We need the link between shoulder and elbow of a welding robot, 580 mm from axis to axis. Datum: the shoulder axis; z runs to the elbow, x to the right from the robot's midplane.

The reducers stand right of the arm and are screwed on from the left. Shoulder: 160 mm across, face at x = −85, ten M12 on 120 mm. Elbow: 110 mm across, face at x = −116, eight M10 on 80 mm.

Peak torques are 1,900 N m at the shoulder and 610 at the elbow; 1,350 N m swings the arm sideways. A shoulder buffer (24 mm core, M12) stands on the right at z = 138, x = −80, and takes 14 kN. The elbow's buffers strike 102 mm from its axis with 6 kN.

A 24 mm cable bundle enters at the foot, is clamped at z = 300 and 400, and leaves at the top. A 13 mm cable is clipped outside, on the left. Light weight matters. 300 a year.

A closed box resists both bending and twist for little weight, and it hides the cable bundle. I cast it in A356, hardened to T6 before machining, round one long core; at 300 a year a sand pattern is the right outlay.

The box tapers from 194 mm deep at the shoulder to 136 mm at the elbow, with 8 mm walls. It must open at both hubs for cables and screws, which weakens it there. So the front and back walls thicken inward to about 35 mm at the shoulder and 20 mm at the elbow. The right wall grows to about 20 mm behind the two stop lugs and spreads their load. I estimate 66 MPa round the lower opening under the sideways torque, against a yield of 165 MPa; this needs a strain gauge test. But the torque reverses with every swing, and for that sand-cast A356-T6 bears only about 60 MPa: the arm as drawn is 10% over. Before it is made, the lower hub's left rim and the wall ends beside it must move from x = −137 to −147. The section is then 62 mm thick instead of 52, which brings the stress to 66 × (52/62)² = 46 MPa.

The M12 screws clamp 37 mm of hub under steel washers. At 55 kN each, friction holds 10 × 55 × 0.2 × 60 = 6,600 N m. Shallow recesses centre both reducers.

The model, in FreeCAD:

```python
"""Lower arm."""

import FreeCAD as App
import Part
from FreeCAD import Vector
from math import acos, atan2, cos, degrees, hypot, pi, radians, sin, tan

# their (u, v, level) are (x, y, z), (y, z, x), (z, x, y) and (x, z, -y)
TOP = App.Placement()
SIDE = App.Placement(Vector(), App.Rotation(Vector(1, 1, 1), 120))
END = App.Placement(Vector(), App.Rotation(Vector(1, 1, 1), 240))
FRONT = App.Placement(Vector(), App.Rotation(Vector(1, 0, 0), 90))
PITCH = {3: 0.5, 4: 0.7, 5: 0.8, 6: 1, 8: 1.25, 10: 1.5, 12: 1.75}
TAP_DRILL = {3: 2.5, 4: 3.3, 5: 4.2, 6: 5, 8: 6.8, 10: 8.5, 12: 10.2}
CLEARANCE = {3: 3.4, 4: 4.5, 5: 5.5, 6: 6.6, 8: 9, 10: 11, 12: 13.5}
COUNTERBORE = {3: 6, 4: 8, 5: 10, 6: 11, 8: 15, 10: 18, 12: 20}
DRILL_POINT = 140


def place(shape, frame, u=0, v=0, level=0):
    return shape.transformed((frame * App.Placement(Vector(u, v, level), App.Rotation())).toMatrix())


def normal(frame):
    return frame.Rotation.multVec(Vector(0, 0, 1))


def cutters(spots, top, floor, frame, wall):
    """Round tools at the spots; wall is their half section (radius, depth below top)."""
    way = 1 if top > floor else -1
    points = [(0, wall[0][1]), *wall, (0, wall[0][1])]
    half = Part.Face(Part.makePolygon([Vector(x, 0, -way * z) for x, z in points]))
    tool = half.revolve(Vector(), Vector(0, 0, 1), 360)
    return [place(tool, frame, u, v, top) for u, v in spots]


def holes(spots, d, top, floor, frame, thread=0, flat=False, reamed=False):
    """Drilled holes from level top to level floor; thread is the tapped depth."""
    r, deep = d / 2, abs(top - floor)
    core = TAP_DRILL[d] / 2 if thread else r - 0.1 * reamed
    full = thread or reamed * (deep - 1)
    wall = [(r, -0.2)]
    wall += [(r, full), (core, full)] if full else []
    wall += [(core, deep), (0, deep + (0 if flat else core / tan(radians(DRILL_POINT / 2))))]
    return cutters(spots, top, floor, frame, wall)


def seat(d, top, floor, frame, fit=False):
    """A round machined seat."""
    r, deep = d / 2, abs(top - floor)
    wall = [(r + 0.7, -0.2), (r, 0.5), (r, deep), (0, deep)] if fit else [(r, -0.5), (r, deep), (0, deep)]
    return cutters([(0, 0)], top, floor, frame, wall)


class Bolts:
    """Screws that enter their threads at level face and bear at level head."""

    def __init__(self, m, length, spots, face, head):
        self.m, self.spots, self.face, self.head = m, spots, face, head
        self.way = 1 if head >= face else -1
        self.depth = length - abs(head - face) + 2 * PITCH[m]

    def tapped(self, frame, through=0):
        thread = through + 2 * PITCH[self.m] if through else self.depth
        return holes(self.spots, self.m, self.face, self.face - self.way * (thread + 2 * PITCH[self.m]), frame, thread)

    def clear(self, frame):
        return holes(self.spots, CLEARANCE[self.m], self.head, self.face - self.way * 0.5, frame)

    def from_behind(self, frame):
        return holes(self.spots, CLEARANCE[self.m], self.face, self.head + self.way * 0.5, frame)

    def sunk(self, top, frame):
        return holes(self.spots, COUNTERBORE[self.m], top, self.head, frame, flat=True)


def polar(r, angle, at=(0, 0)):
    return (at[0] + r * cos(radians(angle)), at[1] + r * sin(radians(angle)))


def ring(pcd, count, start=0, at=(0, 0)):
    return [polar(pcd / 2, start + 360 * k / count, at) for k in range(count)]


def oblong(u0, u1, v0, v1, r):
    """An outline is a list of circles (u, v, r) that it wraps anticlockwise; a negative r is a hollow."""
    return [(u0 + r, v0 + r, r), (u1 - r, v0 + r, r), (u1 - r, v1 - r, r), (u0 + r, v1 - r, r)]


def corners(points):
    """The outline of an anticlockwise polygon whose corners (u, v, r) are rounded."""
    circles = []
    for before, (u, v, r), after in zip(points[-1:] + points[:-1], points, points[1:] + points[:1]):
        a, b = ((Vector(p[0], p[1], 0) - Vector(u, v, 0)).normalize() for p in (before, after))
        centre = Vector(u, v, 0) + (a + b).normalize() * (r / sin(acos(a.dot(b)) / 2))
        circles.append((centre.x, centre.y, r if b.cross(a).z > 0 else -r))
    return circles


def arcs(outline, inset=0):
    """Start, middle and end of each arc of an outline, and its radius."""
    normals = [atan2(b[1] - a[1], b[0] - a[0]) - acos((a[2] - b[2]) / hypot(b[0] - a[0], b[1] - a[1])) for a, b in zip(outline, outline[1:] + outline[:1])]
    found = []
    for k, (u, v, r) in enumerate(outline):
        sweep = (normals[k] - normals[k - 1]) % (2 * pi) - 2 * pi * (r < 0)
        found.append((*(Vector(*polar(r - inset, degrees(normals[k - 1] + f * sweep), (u, v)), 0) for f in (0, 0.5, 1)), r - inset))
    return found


def sketch(outline, inset=0):
    bends = arcs(outline, inset)
    lines = []
    for (start, middle, end, r), following in zip(bends, bends[1:] + bends[:1]):
        if r:
            lines.append(Part.Arc(start, middle, end).toShape())
        lines.append(Part.LineSegment(end, following[0]).toShape())
    return Part.Wire(lines)


def polygon(points):
    return Part.makePolygon([Vector(u, v, 0) for u, v in points + points[:1]])


def pad(frame, wire, a, b):
    return Part.Face(place(wire, frame, level=a)).extrude(normal(frame) * (b - a))


def boss(frame, d, a, b, at=(0, 0)):
    return place(Part.makeCylinder(d / 2, abs(b - a)), frame, at[0], at[1], min(a, b))


def spin(frame, wire, start=0):
    """Revolves a half section (radius, level) about the frame's axis, from the angle start."""
    turned = frame * App.Placement(Vector(), App.Rotation(Vector(0, 0, 1), start))
    return Part.Face(place(wire, turned * FRONT)).revolve(frame.Base, normal(frame), 360)


def blend(radius, whole, part, feature, low=-1000, high=1000):
    """Rounds the edges along which the last feature meets the part, between two heights."""
    old = Part.Compound([e for e in part.Edges + feature.Edges if not e.Degenerated])
    meeting = []
    for e in whole.Edges:
        if e.Degenerated or not low <= e.CenterOfMass.z <= high:
            continue
        middle = Part.Vertex(e.valueAt((e.FirstParameter + e.LastParameter) / 2))
        if middle.distToShape(old)[0] > 1e-3:
            meeting.append(e)
    return whole.makeFillet(radius, meeting)


def slab(frame, outline, a, b, rounding=0, draft=1.2):
    """A cast body from level a to level b that narrows away from the parting at level 0; rounding is the radius round its two ends."""
    part = Part.makeLoft([place(sketch(outline, abs(z) * tan(radians(draft))), frame, level=z) for z in (a, 0, b)], True, True)
    if rounding:
        for end in (0, -1):
            face = sorted(part.Faces, key=lambda f: f.CenterOfMass.dot(normal(frame)))[end]
            part = part.makeFillet(rounding, face.Edges)
    return part


ARM_LENGTH = 580
J3_IN_ARM = App.Placement(Vector(0, 0, ARM_LENGTH), SIDE.Rotation)

J2_CARRIER, J2_FACE = 160, -85
J3_CARRIER, J3_FACE = 110, -116
STOCK = 3  # on cast faces that are machined
CORD_GAP = 1.55
CORD_ROOM = 2.6
CARRIER_RINGS = {"J2": 72, "J3": 50}  # bores, inside the screw circles
J2_STOP_FACE = -80
J2_BUFFER_D, J2_BUFFER_DEEP = 24, 12
J2_GAUGE = (-15, 151)
J3_GAUGE = polar(95, 234)
ARM_ROWS = [(0, -215, -160, -98, 97, 76), (110, -213, -158, -101, 92, 70), (270, -205, -152, -106, 78, 58), (470, -194, -145, -111, 70, 52), (ARM_LENGTH, -188, -142, -115, 68, 50)]
ARM_WALL, ARM_LOW_HUB, ARM_TOP_HUB = 8, (-137, -81), (-149, -113)
ARM_HUBS = (200, 142)  # diameters at J2 and J3
ARM_HOLLOW = [(60, -10, 0), (60, 95, 60), (84, 190, 0), (74, 370, 0), (48, 475, 60), (48, ARM_LENGTH + 10, 0)]
ARM_LOW_BACKING, ARM_TOP_BACKING = -122, -132
ARM_BACKING = [(ARM_LOW_BACKING, -10, 0), (ARM_LOW_BACKING, 170, 60), (-102, 250, 0), (-112, 375, 0), (ARM_TOP_BACKING, 455, 60), (ARM_TOP_BACKING, ARM_LENGTH + 10, 0)]
ARM_CLIPS = [(40, 88, -214), (16, 268, -206), (10, 440, -197)]  # y, z and face of the pads for the welding cable's clips
ARM_CLAMPS = [(0, 300, -202, -190), (0, 400, -197, -185)]  # y, z, outer and inner face of the harness clamps
LUG = 0.8  # one ring terminal under each earth screw and its captive serrated washer, on a bare face
ARM_EARTH = Bolts(5, 8, [(28, 495), (-28, 495)], ARM_TOP_BACKING - 3, ARM_TOP_BACKING - 3 - LUG)
J2_WASHER, J3_WASHER = (13, 24, 2.5), (10.5, 20, 2)  # they let the aluminium bear 55 and 38 kN a screw: friction holds 6,600 and 2,400 N m
J2_CARRIER_SCREWS = Bolts(12, 55, ring(120, 10), J2_FACE, J2_FACE - 37 - J2_WASHER[2])
J3_CARRIER_SCREWS = Bolts(10, 35, ring(80, 8), J3_FACE, J3_FACE - 19 - J3_WASHER[2])
J2_STOP_SCREW = Bolts(12, 35, [(3, 138)], J2_STOP_FACE - J2_BUFFER_DEEP, -73)


def ring_seat(bore, face, way, frame):
    """The recess for an O-ring in a face that looks the given way."""
    return seat(bore + 2 * CORD_ROOM, face, face - way * CORD_GAP, frame)


def washer_seats(bolts, washer, top, frame):
    return holes(bolts.spots, washer[1] + 2, top, bolts.head - bolts.way * washer[2], frame, flat=True)


def clip_screw(y, z, face):
    return Bolts(5, 10, [(y, z)], face, face - 3)


def clamp_screw(y, z, outer, inner):
    return Bolts(5, 16, [(y, z)], inner, inner - 11)


ARM_CUTS = {
    "low face": seat(204, ARM_LOW_HUB[1] + STOCK, ARM_LOW_HUB[1], SIDE),
    "low seat": seat(J2_CARRIER, ARM_LOW_HUB[1], J2_FACE, SIDE, fit=True),
    "top face": seat(146, ARM_TOP_HUB[1] + STOCK, ARM_TOP_HUB[1], J3_IN_ARM),
    "top seat": seat(J3_CARRIER, ARM_TOP_HUB[1], J3_FACE, J3_IN_ARM, fit=True),
    "low ring": ring_seat(CARRIER_RINGS["J2"], J2_FACE, 1, SIDE),
    "top ring": ring_seat(CARRIER_RINGS["J3"], J3_FACE, 1, J3_IN_ARM),
    "earth face": holes(ARM_EARTH.spots, 18, ARM_EARTH.face - STOCK, ARM_EARTH.face, SIDE, flat=True),
    "earth screw": ARM_EARTH.tapped(SIDE),
    "stop face": holes(J2_STOP_SCREW.spots, 36, J2_STOP_FACE + STOCK, J2_STOP_FACE, SIDE, flat=True),
    "stop seat": holes(J2_STOP_SCREW.spots, J2_BUFFER_D, J2_STOP_FACE, J2_STOP_SCREW.face, SIDE, flat=True),
    "stop screw": J2_STOP_SCREW.tapped(SIDE),
    "J2 gauge hole": holes([J2_GAUGE], 6, J2_STOP_FACE + STOCK, J2_STOP_FACE - 10, SIDE, reamed=True),
    "J3 gauge hole": holes([J3_GAUGE], 6, -100, -113, J3_IN_ARM, reamed=True),
    "low screws": J2_CARRIER_SCREWS.from_behind(SIDE),
    "top screws": J3_CARRIER_SCREWS.from_behind(J3_IN_ARM),
    "low heads": washer_seats(J2_CARRIER_SCREWS, J2_WASHER, ARM_LOW_HUB[0], SIDE),
    "top heads": washer_seats(J3_CARRIER_SCREWS, J3_WASHER, ARM_TOP_HUB[0], J3_IN_ARM),
    "low plug": holes([(0, 0)], 10, -112, -88, SIDE, thread=20),  # grease ports
    "top plug": holes([(0, 0)], 10, -144, -116, J3_IN_ARM, thread=14),
    **{f"clip face {z}": [pad(SIDE, sketch(oblong(-18, y + 30, z - 16, z + 16, 11)), face - STOCK - 0.5, face)] for y, z, face in ARM_CLIPS},
    **{f"clip screw {clip[1]}": clip_screw(*clip).tapped(SIDE, through=11) for clip in ARM_CLIPS},
    **{f"clamp face {clamp[1]}": clamp_screw(*clamp).sunk(clamp[2] - 3, SIDE) for clamp in ARM_CLAMPS},
    **{f"clamp screw {clamp[1]}": clamp_screw(*clamp).clear(SIDE) for clamp in ARM_CLAMPS},
}


def arm_beam(wall=0):
    """The box section, with a crease along its front and back; both sides are crowned for draft."""
    sections = []
    for z, left, crease, right, deep, slim in ARM_ROWS:
        half = [(right - 1.6 - wall, deep - 2 - wall, 7), (crease, deep - wall, 12), (left + 1.4 + wall, slim - 0.7 * wall, 7)]
        points = [(right - wall, 0, 300), *half, (left + wall, 0, 300), *[(x, -y, r) for x, y, r in half[::-1]]]
        sections.append(place(sketch(corners(points)), TOP, level=z))
    return Part.makeLoft(sections, True, False, False, 8)


def arm_skin():
    low, top = ARM_LOW_HUB, ARM_TOP_HUB
    part = arm_beam()
    mouth = Part.makeLoft([place(sketch(corners([(-240, -20, 0), (low[0] + 1, -20, 0), (low[0] + 1, z, 24), (-240, z, 0)])), FRONT, level=y) for y, z in ((110, 80), (-110, 34))], True, True)
    part = blend(3, part.cut(mouth), part, mouth)
    slope = pad(FRONT, sketch(corners([(-230, 402, 0), (top[0] + 1, 572, 60), (top[0] + 1, 620, 0), (-230, 620, 0)])), -110, 110)
    part = blend(3, part.cut(slope), part, slope)
    hub = spin(SIDE, sketch(corners([(0, low[0], 0), (ARM_HUBS[0] / 2, low[0], 3), (ARM_HUBS[0] / 2, low[1] + STOCK, 0), (0, low[1] + STOCK, 0)])), -90)
    part = blend(4, part.fuse(hub), part, hub)
    hub = spin(J3_IN_ARM, sketch(corners([(0, top[0], 0), (ARM_HUBS[1] / 2, top[0], 3), (ARM_HUBS[1] / 2, top[1] + STOCK, 0), (0, top[1] + STOCK, 0)])), 90)
    part = blend(2, part.fuse(hub), part, hub)
    part = part.fuse(pad(FRONT, sketch(corners([(-132, -48, 0), (-132, 86, 0), (-162, 86, 0), (-162, -5, 20)])), -87, -79))  # the back wall runs on down the hub
    lug = slab(FRONT, corners([(-108, 112, 3), (J2_STOP_FACE + STOCK, 116, 3), (J2_STOP_FACE + STOCK, 160, 3), (-108, 164, 3)]), -22, 22, 2)  # J2 stop lug
    part = blend(5, part.fuse(lug), part, lug)
    lug = slab(FRONT, oblong(-118, -69, ARM_LENGTH - 116, ARM_LENGTH - 89, 4), -20, 20, 2, draft=3)  # J3 stop lug
    part = blend(5, part.fuse(lug), part, lug)
    for y, z, face in ARM_CLIPS:
        part = part.fuse(slab(END, oblong(z - 9, z + 9, face - STOCK, face + 6, 2), -10, y + 22))
    gauge = boss(J3_IN_ARM, 14, -118, -100, J3_GAUGE)
    return blend(3, part.fuse(gauge), part, gauge)


def arm_rooms():
    part = arm_beam(ARM_WALL)
    hollow = pad(SIDE, sketch(corners(ARM_HOLLOW + [(-y, z, r) for y, z, r in ARM_HOLLOW[::-1]])), -230, -60)
    part = blend(5, part.common(hollow), part, hollow, 1, ARM_LENGTH - 1)
    backing = pad(FRONT, sketch(corners([(-230, -10, 0), *ARM_BACKING, (-230, ARM_LENGTH + 10, 0)])), -110, 110)
    part = blend(4, part.common(backing), part, backing, 1, ARM_LENGTH - 1)
    part = part.cut(boss(SIDE, 184, ARM_LOW_HUB[0] + 2, -60))
    # the top hub's floor trims this cone at -144, where its radius is 54
    part = part.fuse(spin(J3_IN_ARM, polygon([(0, -200), (56, -200), (53.5, -130), (0, -130)]), -90))
    part = part.cut(boss(J3_IN_ARM, 126, ARM_TOP_HUB[0] + 5, -60))
    part = part.fuse(spin(SIDE, sketch(corners([(0, -222, 0), (77, -222, 0), (75, ARM_LOW_HUB[0] + 3, 3), (44, ARM_LOW_HUB[0] + 3, 4), (38, -112, 5), (0, -112, 0)]))))
    for spot in ARM_EARTH.spots:
        part = part.cut(boss(SIDE, 14, ARM_EARTH.face - STOCK, ARM_TOP_BACKING + 2, spot))
    part = part.fuse(pad(SIDE, sketch(oblong(-45, 45, 476, 550, 10)), -200, -176))
    for y, z, outer, inner in ARM_CLAMPS:
        part = part.cut(boss(SIDE, 26, outer - 5, inner, (y, z)))
    dishes = [  # room for the input gears' screws
        spin(SIDE, polygon([(0, -96), (28, -96), (32, -75), (0, -75)])),
        spin(J3_IN_ARM, polygon([(0, -122), (18, -122), (21, -107), (0, -107)])),
    ]
    return [part, *dishes]


part = arm_skin()
part = part.cut(arm_rooms())
part = part.cut([tool for tools in ARM_CUTS.values() for tool in tools])

result = part
Part.show(result)
```
